The stationary body of a hollow joint motor, 76 mm across; 1,000 a year, dusty use. Millimetres; z runs rearward from the output face, angles from level.
- Bearing outer rings, 37 x 7, front faces at z 7.2 and 18.6.
- Wound stator: bore 53, flat 26.1 above the axis, sheets z 6.3 to 21.35, insulated beyond radius 27.5; coils reach z 23.65.
- Its leads, radius 32.3, 157.5 to 202.5 degrees, pass rearward with a 15 x 1.8 plug.
- Rotor rim, bore 74.8, ends at z 24.
- Circuit board on z 32.8: four M2 screws, radius 28.2, 41 degrees. Its socket, 19.9 wide, reaches z 27.3 and faces down.
- Cover on z 34: lip 73.5 x 0.8, four M2 screws on a 71 circle, 35.5 degrees.
- Frame: four M4 screws, 69 circle, 45 degrees.
- 330 N any way, on the axis at z 0; 2.42 N m.

Everything here hangs on the bearing seats and the stator seat being true to each other. Aluminium 6061-T6 is rough-turned and milled, then those seats are finish-turned last in one chucking, after the thin walls have moved.

- Bearing seats are 36.97 mm, a light press, each against one side of a 4.4 mm land. The front one carries 330 × 22.1 / 11.4 = 640 N.
- The stator seat is 52.96 mm, which leaves room for adhesive, with a flat as key. Its shoulder stops at radius 27.3, inside the insulation.
- The web behind the coils is 1.2 mm thick. A curved slot 4.4 mm wide passes the plug.
- A lip of radius 36 to 37 reaches 0.8 mm into the rotor rim against dust.
- Four lugs hold the M4 and cover threads; ledges on them carry the board and stiffen the web.
- A flat with a 22 mm port lets the socket out. The socket leaves 1.7 mm open under it and 1.05 mm on each side, where dust would get in, and the lead slot leads on to the coils. So neutral-cure silicone fills that gap from outside, up to the board's rear face, once the board is screwed down. The socket's two key grooves open into the gap: tape over them, put on before the board goes in, keeps the silicone out of the socket. Keep it off the mouth too. Whoever lifts the board later has to cut the silicone and fill the gap afresh.

The part in build123d (millimetres):

```python
"""Base. Bearing hub, stator seat and the board's housing in one piece."""

import math
from build123d import *

BODY_D = 76
CAP_RIM = 3.5
RING_LENGTH = 20.5
RUNNING_GAP = 0.4
BASE_LENGTH = 9.6
FLAT_Y = -35.7  # the flat that the sockets look out of
SEAM = 0.15  # chamfer on each side of a seam
LEAD_IN = 0.3
BODY_R = BODY_D / 2
RING_END = CAP_RIM + RING_LENGTH
BASE_FRONT = RING_END + RUNNING_GAP
BASE_REAR = BASE_FRONT + BASE_LENGTH
MOUNT_PCD, MOUNT_ANGLE = 69, 45
MOUNT_THREAD, MOUNT_DEPTH = 4, 6  # M4 in the base
SCREW_PCD, SCREW_ANGLE = 71, 35.5
SCREW_D = 2
SCREW_DEPTH = 4.5
PITCH = {2: 0.4, 3: 0.5, 4: 0.7}
DRILL_ANGLE = 140
DRILL_PAST = 2  # pitches of drilled hole under a thread
STATOR_BORE = 53
STATOR_FLAT = 26.1
SHEET_T, SHEETS = 0.35, 43
TEETH = 24
STACK_FRONT = 6.3
STACK = SHEET_T * SHEETS
STACK_REAR = STACK_FRONT + STACK
TOOTH_ANGLE = 360 / TEETH
FIRST_COIL = 217.5  # coils count clockwise from here, wound AabBCcaABbcC twice round
PHASES = ((1, 6, 7, 12, 13, 18, 19, 0), (2, 3, 8, 9, 14, 15, 20, 21), (4, 5, 10, 11, 16, 17, 22, 23))
BEARING_D = 37
BEARING_W = 7
FRONT_BEARING, REAR_BEARING = 7.2, 18.6
BEARING_SEAT = BEARING_D - 0.03  # 37 P6: the outer rings are pressed in against the land
LAND_D = 35
HUB_D = 39.5
SEAT_D = STATOR_BORE - 0.04  # room for retaining adhesive
SEAT_FLAT = STATOR_FLAT - 0.05
SEATED_SHEETS = 26  # the front of the bonded stack overhangs its seat
SEAT_FRONT, SEAT_BORE, SEAT_SHOULDER_R = STACK_REAR - SEATED_SHEETS * SHEET_T - LEAD_IN, 50.6, 27.3
WELL_FLOOR = 23.9  # between hub and stator seat
DUST_LIP = (36, 37)
DUST_LIP_FRONT = 23.2
POCKET_FLOOR, POCKET_R, POCKET_FLAT_Y, POCKET_FILLET = 25.6, 36.8, -34.4, 2.2
LUG_R, LUG_ANGLES, LUG_FILLET = 31.3, (31, 51), 1.6
LEDGE_R, LEDGE_W, LEDGE_FILLET = 25.5, 5, 2.1  # the board lies on a ledge of each lug, which also stiffens the web
PORT_W = 22  # silicone fills what the socket leaves open
LEAD_R = 32.3
LEAD_SLOT_W = 4.4  # one curved slot under all five leads passes the motor plug
BOARD_REAR, BOARD_T = BASE_REAR, 1.2
BOARD_FRONT = BOARD_REAR - BOARD_T
BOARD_SCREW_R = 28.2


def polar(radius, angle):
    return radius * math.cos(math.radians(angle)), radius * math.sin(math.radians(angle))


def four(radius, angle):
    """A point and its mirror images about both centre lines."""
    return [polar(radius, a) for a in (angle, 180 - angle, 180 + angle, -angle)]


def coil_angle(number):
    return FIRST_COIL - TOOTH_ANGLE * number


MOUNT_PLACES = four(MOUNT_PCD / 2, MOUNT_ANGLE)
SCREW_PLACES = four(SCREW_PCD / 2, SCREW_ANGLE)
BOARD_SCREW_PLACES = four(BOARD_SCREW_R, sum(LUG_ANGLES) / 2)
LEAD_ANGLES = [coil_angle(phase[0]) for phase in PHASES]


def turned(outline):
    """The solid of an outline of (radius, z) points."""
    with BuildPart(mode=Mode.PRIVATE) as solid:
        with BuildSketch(Plane.XZ):
            Polygon(*outline, align=None)
        revolve(axis=Axis.Z)
    return solid.part


def drill_depth(thread, depth):
    """How deep the point of the tap drill goes."""
    return depth + DRILL_PAST * PITCH[thread] + (thread - PITCH[thread]) / 2 / math.tan(math.radians(DRILL_ANGLE / 2))


def tapped_hole(thread, depth, way=-1):
    """A blind tapped hole with a chamfered mouth, from z = 0 along way."""
    r, core, drilled = thread / 2, (thread - PITCH[thread]) / 2, depth + DRILL_PAST * PITCH[thread]
    outline = [(0, 0), (r + SEAM, 0), (r, SEAM), (r, depth), (core, depth), (core, drilled), (0, drill_depth(thread, depth))]
    return turned([(x, way * z) for x, z in outline])


def sector(inner, outer, first, last):
    """Part of a ring between two angles."""
    with BuildSketch(mode=Mode.PRIVATE) as part:
        with BuildLine():
            CenterArc((0, 0), inner, first, last - first)
            CenterArc((0, 0), outer, first, last - first)
            Line(polar(inner, first), polar(outer, first))
            Line(polar(inner, last), polar(outer, last))
        make_face()
    return part.sketch


def off_axis(point):
    return math.hypot(point.X, point.Y)


def room(radius, lug_r, flat_y, play=0, corner=POCKET_FILLET):
    """The round room behind the web, less four lugs and the wall at the flat."""
    more = math.degrees(play / lug_r)
    first, last = LUG_ANGLES[0] - more, LUG_ANGLES[1] + more
    with BuildSketch(mode=Mode.PRIVATE) as outline:
        Circle(radius)
        for a, b in ((first, last), (180 - last, 180 - first), (180 + first, 180 + last), (-last, -first)):
            add(sector(lug_r - play, BODY_R, a, b), mode=Mode.SUBTRACT)
        fillet([v for v in outline.vertices() if abs(off_axis(v) - lug_r + play) < 0.01], LUG_FILLET + play)
        fillet([v for v in outline.vertices() if abs(off_axis(v) - radius) < 0.01 and abs(v.Y) > 1], corner)
        with Locations((0, flat_y + play)):
            Rectangle(BODY_D, BODY_R, align=(Align.CENTER, Align.MAX), mode=Mode.SUBTRACT)
    return outline.sketch


def board_room():
    """The room under the board, less the ledges that take its screws."""
    with BuildSketch(mode=Mode.PRIVATE) as outline:
        add(room(POCKET_R, LUG_R, -BODY_R))
        for x, y in BOARD_SCREW_PLACES:
            angle = math.degrees(math.atan2(y, x))
            with Locations(polar(LUG_R, angle)):
                SlotOverall(2 * (LUG_R - LEDGE_R), LEDGE_W, rotation=angle, mode=Mode.SUBTRACT)
        offset(amount=-LEDGE_FILLET)
        offset(amount=LEDGE_FILLET)
        with Locations((0, POCKET_FLAT_Y)):
            Rectangle(BODY_D, BODY_R, align=(Align.CENTER, Align.MAX), mode=Mode.SUBTRACT)
    return outline.sketch


def lead_slot(width=LEAD_SLOT_W):
    with BuildSketch(mode=Mode.PRIVATE) as opening:
        add(sector(LEAD_R - width / 2, LEAD_R + width / 2, min(LEAD_ANGLES), max(LEAD_ANGLES)))
        with Locations(polar(LEAD_R, min(LEAD_ANGLES)), polar(LEAD_R, max(LEAD_ANGLES))):
            Circle(width / 2)
    return opening.sketch


seat, bearing, land, hub = SEAT_D / 2, BEARING_SEAT / 2, LAND_D / 2, HUB_D / 2
with BuildPart() as base:
    add(turned([
        (bearing + LEAD_IN, FRONT_BEARING), (hub, FRONT_BEARING), (hub, WELL_FLOOR), (SEAT_BORE / 2, WELL_FLOOR),
        (SEAT_BORE / 2, SEAT_FRONT), (seat - LEAD_IN, SEAT_FRONT), (seat, SEAT_FRONT + LEAD_IN), (seat, STACK_REAR),
        (SEAT_SHOULDER_R, STACK_REAR), (SEAT_SHOULDER_R, BASE_FRONT), (DUST_LIP[0], BASE_FRONT), (DUST_LIP[0], DUST_LIP_FRONT),
        (DUST_LIP[1], DUST_LIP_FRONT), (DUST_LIP[1], BASE_FRONT), (BODY_R - SEAM, BASE_FRONT), (BODY_R, BASE_FRONT + SEAM),
        (BODY_R, BASE_REAR - SEAM), (BODY_R - SEAM, BASE_REAR), (bearing + LEAD_IN, BASE_REAR), (bearing + LEAD_IN, POCKET_FLOOR),
        (bearing, POCKET_FLOOR - LEAD_IN), (bearing, REAR_BEARING), (land, REAR_BEARING), (land, FRONT_BEARING + BEARING_W),
        (bearing, FRONT_BEARING + BEARING_W), (bearing, FRONT_BEARING + LEAD_IN)]))
    with Locations((0, SEAT_FLAT, STACK_REAR)):  # keys the stator
        Box(SEAT_D, 2, STACK_REAR, align=(Align.CENTER, Align.MIN, Align.MAX), mode=Mode.SUBTRACT)
    for floor, outline in ((POCKET_FLOOR, board_room()), (BOARD_FRONT, room(POCKET_R, LUG_R, POCKET_FLAT_Y))):
        with BuildSketch(Plane.XY.offset(floor)):
            add(outline)
        extrude(amount=BASE_LENGTH, mode=Mode.SUBTRACT)
    with BuildSketch(Plane.XY.offset(POCKET_FLOOR)):  # the flat, and the port of the sockets in it
        with Locations((0, FLAT_Y)):
            Rectangle(BODY_D, 4, align=(Align.CENTER, Align.MAX))
            Rectangle(PORT_W, 4)
    extrude(amount=BASE_LENGTH, mode=Mode.SUBTRACT)
    for places, top, thread, depth in ((MOUNT_PLACES, BASE_REAR, MOUNT_THREAD, MOUNT_DEPTH), (SCREW_PLACES, BASE_REAR, SCREW_D, SCREW_DEPTH),
                                       (BOARD_SCREW_PLACES, BOARD_FRONT, SCREW_D, SCREW_DEPTH)):
        with Locations(*[(x, y, top) for x, y in places]):
            add(tapped_hole(thread, depth), mode=Mode.SUBTRACT)
    with BuildSketch(Plane.XY.offset(POCKET_FLOOR)):
        add(lead_slot())
    extrude(amount=BASE_FRONT - POCKET_FLOOR, mode=Mode.SUBTRACT)
    chamfer(base.edges(Select.LAST).group_by(Axis.Z)[-1], SEAM)

result = base.part
```
